This part closes the rear of a small motor and carries the rotor's rear bearing and a brake.

Datum: the housing's rear face, on the motor's axis; distances in mm.

- Housing: 60 outside, with an open bore of 50.04, chamfered 0.4 at its mouth. Four M2.5 threads on a 55 circle, at 45° to the phase leads.
- Bearing: 19 outside and 5 wide, from 1 ahead of the face to 4 behind it. It must float lengthwise on a wave washer behind it, which gives 100 N at 0.8 high.
- Brake: 50 diameter, mounting face 8 behind, locating boss 14.96 × 1.5. Three M2.5 screws on a 41 circle, one of them opposite the leads; each reaches 5 past its mounting face. Torque 0.7 N m.
- Three phase leads, 2.5 thick and 3 apart, leave the winding's end at radius 19, 2.6 ahead of the face. They bend outward at a 7.5 radius and are already in place when this part is fitted.

The drive runs indoors. Four a year.

Rotor and brake must run true to the stator, so everything centres on one axis. I turn the cap from 6061-T6, with the spigot and the bearing seat in one chucking. The spigot is 50 mm across and 1.5 mm long, and enters the housing's bore. At 1 mm, its own 0.4 mm chamfer and the bore's would leave only 0.2 mm of full diameter to centre the cap; 1.5 mm gives 0.7 mm and stays 1.1 mm clear of the winding.

The bearing seat is 19.02 mm, a sliding fit, so the ring can float. It is 6.3 mm deep: 0.5 ahead of the bearing, 5 for the bearing and 0.8 for the compressed washer. Its floor lies 4.8 mm behind the housing's face. Behind it, 3.2 mm of wall remains, with a 15 mm bore that centres the brake's boss and lets the shaft through.

The phase leads are already bent when the cap goes on, so a closed hole would not pass over them. A milled notch, 11 mm wide and open at the rim, does, and is potted afterwards. It ends 13.5 mm from the axis, which leaves 4 mm of wall to the bearing.

Four clearance holes take the housing's screws, and three M2.5 threads take the brake's.

CAD program (FreeCAD, mm):

```python
"""Motor cap. The housing's rear face is at z = -63 here; z points ahead, into the motor, and the phase leads leave toward -x."""

import FreeCAD as App
import Part
from FreeCAD import Vector
from math import cos, radians, sin

B6800 = (10, 19, 5, 12.9)
HOUSING_D = 60
HOUSING_END = -63
PHASE_R = 19
PHASE_NOTCH = 11
STATOR_D = 50
MOTOR_CAP_T = 8
SPIGOT = 1.5  # its chamfer and the bore's leave 0.7 of full diameter
BEARING_AHEAD = 1  # of the housing's rear face
MOTOR_CAP_CIRCLE = 55
PRELOAD_GAP = 0.8
BRAKE_CIRCLE = 41
BRAKE_PILOT = 15
CLEAR = {2.5: 2.9, 3: 3.4, 4: 4.5, 5: 5.5, 6: 6.6, 10: 11}
LEAD_IN = 0.4
Z = Vector(0, 0, 1)


def ring_of(circle, count, start=0):
    return [(circle / 2 * cos(radians(start + 360 * k / count)), circle / 2 * sin(radians(start + 360 * k / count))) for k in range(count)]


def seat(d, depth, point, way, lead=LEAD_IN):
    """A bore from point along way, with a lead-in at its mouth."""
    bore = Part.makeCylinder(d / 2, depth, point, way)
    return bore.fuse(Part.makeCone(d / 2 + lead, d / 2, lead, point, way))


CAP_FACE = HOUSING_END - MOTOR_CAP_T
SPIGOT_END = HOUSING_END + SPIGOT

disc = Part.makeCylinder(HOUSING_D / 2, MOTOR_CAP_T, Vector(0, 0, CAP_FACE))
disc = disc.makeChamfer(LEAD_IN, [e for e in disc.Edges if isinstance(e.Curve, Part.Circle)])
spigot = Part.makeCylinder(STATOR_D / 2, SPIGOT, Vector(0, 0, HOUSING_END))
spigot = spigot.makeChamfer(LEAD_IN, [e for e in spigot.Edges if e.BoundBox.ZMin > SPIGOT_END - 0.01])
cap = disc.fuse(spigot).removeSplitter()

cap = cap.cut(seat(B6800[1] + 0.02, SPIGOT - BEARING_AHEAD + B6800[2] + PRELOAD_GAP, Vector(0, 0, SPIGOT_END), Vector(0, 0, -1)))  # the rear bearing floats on a wave washer
cap = cap.cut(seat(BRAKE_PILOT, MOTOR_CAP_T, Vector(0, 0, CAP_FACE), Z))
for u, v in ring_of(MOTOR_CAP_CIRCLE, 4, 45):
    cap = cap.cut(Part.makeCylinder(CLEAR[2.5] / 2, MOTOR_CAP_T, Vector(u, v, CAP_FACE)))
for u, v in ring_of(BRAKE_CIRCLE, 3):
    cap = cap.cut(Part.makeCylinder(2.5 / 2, MOTOR_CAP_T + SPIGOT, Vector(u, v, CAP_FACE)))

# The phase leads leave the winding's end and bend outward in this notch, which goes on over them and is then potted in silicone
notch = Part.makeBox(PHASE_NOTCH / 2 - PHASE_R + HOUSING_D, PHASE_NOTCH, SPIGOT_END - CAP_FACE, Vector(-HOUSING_D, -PHASE_NOTCH / 2, CAP_FACE))
notch = notch.makeFillet(5, [e for e in notch.Edges if e.BoundBox.ZLength > 1])
cap = cap.cut(notch)

result = cap.removeSplitter()
Part.show(result)
```
